The flank of a tracked cargo carrier must be closed between its welded steel hull and the cargo frame above. Measured rearward and up from one datum on the ground, in mm, the hull's ledge runs through (-6, 440), (124, 396), (808, 396) and (845, 373), and the steel nose frame leans back 22 degrees from (-61, 440). The cargo frame's underside is at 570; it stands on its own posts, carries 500 kg and must lift off freely. Its posts stand on a foot rail each side, which runs from -10 to 850 at a height of 371 to 391, 1.5 mm inboard of the cover. Its rearmost post, 20 mm square, leans back 40 degrees from (833, 391) to a knee at (918, 492), then 8 degrees. The cover also holds a plastic rubbing panel, by 4.8 mm screws from inside at (240, 425), (296, 504) and (620, 430), and on its outer face an antenna with a 16 mm stud, 14 mm long, at (470, 462). It meets mud and knocks; 100 are needed a year, half for each side.

This is a cover, since the posts carry the cargo. Sheet of 1.5 mm S235 is enough, and it welds straight to the steel ledge and nose frame; powder coat follows the welding.

The top edge stops at 568, 2 mm under the cargo frame, so the load doesn't come down on a thin edge. The lower edge follows the ledge and the front edge the nose frame's lean. The rear edge follows the back of the kinked post, with a 60 mm radius at the knee, and isn't fixed to it. With panel and antenna fitted, though, the frame doesn't lift off freely: its foot rail rises 1.5 mm inside the sheet, and strikes the screws' heads, which stand 4 mm inboard, and the antenna's stud, which stands 12.5 mm inboard. Panel and antenna are therefore fitted after the frame and taken off before it is lifted, which leaves the rail its 1.5 mm beside the bare sheet. A note in the model says so, and the lifting instructions have to repeat it.

Screw holes of 6.6 mm leave 0.9 mm all round the 4.8 mm screws, which takes up welding error. The antenna's hole is 16.5 mm.

There are no bends, and every hole goes plainly through. One laser-cut blank therefore serves left and right.

The model, in OpenSCAD:

```openscad
// Upper skin, drawn flat: x runs rearward and y up from the brief's datum. Names in Y and Z keep the vehicle's axes, rearward and up.

$fn = 96;

CLEAR_6 = 6.6;  // ISO 273 medium
RAIL = 22;
RACK_TOP = 592;
POST = 20;
FOOT_Z = 371;
FOOT_TOP = FOOT_Z + POST;
// the rear posts: knee and leans
KINK = [918, 492];
KINK_UPPER = 8;
KINK_LOWER = 40;
KNEE_R = 60;
SKIN_GAP = 2;
FRONT_TOP = 440;
REAR_Y = 845;
REAR_TOP = 373;
LEDGE_Z = 396;
LEDGE = [[-6, FRONT_TOP], [124, LEDGE_Z], [808, LEDGE_Z], [REAR_Y, REAR_TOP]];
SKIN_T = 1.5;
NOSE_LEAN = 22;
NOSE_FOOT = [-61, 440.5];
// Take panel and antenna off before the cargo frame is lifted: its foot rail would strike their screws and stud
FLANK_SCREWS = [[240, 425], [296, 504], [620, 430]];
ANTENNA = [470, 462];

function heading(a, b) = atan2(b[1] - a[1], b[0] - a[0]);
function left(angle) = [-sin(angle), cos(angle)];

// The corner at p between two headings, moved a distance to the left of both lines.
function beside(p, a, b, distance) =
    p + (left(a) + left(b)) * distance / (1 + cos(b - a));

// The arc that rounds a left-turning corner p on the way from one point to the next.
function rounded(from, p, to, r, steps = 24) =
    let (a = heading(from, p), b = heading(p, to), centre = beside(p, a, b, r))
    [for (i = [0:steps]) centre - r * left(a + (b - a) * i / steps)];

KINK_FOOT = [KINK[0] - (KINK[1] - FOOT_TOP) * tan(KINK_LOWER), FOOT_TOP];
KINK_HEAD = [KINK[0] + (RACK_TOP - RAIL - KINK[1]) * tan(KINK_UPPER), RACK_TOP - RAIL];
ANTENNA_HOLE = 16.5;

top = RACK_TOP - RAIL - SKIN_GAP;  // clear of the rack, whose load goes down the posts
function nose(z) = [NOSE_FOOT[0] + (z - NOSE_FOOT[1]) * tan(NOSE_LEAN), z];
function behind(point, lean) = [point[0] + POST / 2 / cos(lean), point[1]];

knee = beside(KINK, 90 - KINK_LOWER, 90 - KINK_UPPER, -POST / 2);
rear_foot = behind(KINK_FOOT, KINK_LOWER);
rear_head = [behind(KINK_HEAD, KINK_UPPER)[0], top];

module outline() {
    polygon(concat(
        [nose(FRONT_TOP)],
        LEDGE,
        [rear_foot],
        rounded(rear_foot, knee, rear_head, KNEE_R),
        [rear_head, nose(top)]
    ));
}

module skin() {
    linear_extrude(height = SKIN_T)
        difference() {
            outline();
            for (p = FLANK_SCREWS)
                translate(p) circle(d = CLEAR_6);
            translate(ANTENNA) circle(d = ANTENNA_HOLE);
        }
}

skin();
```
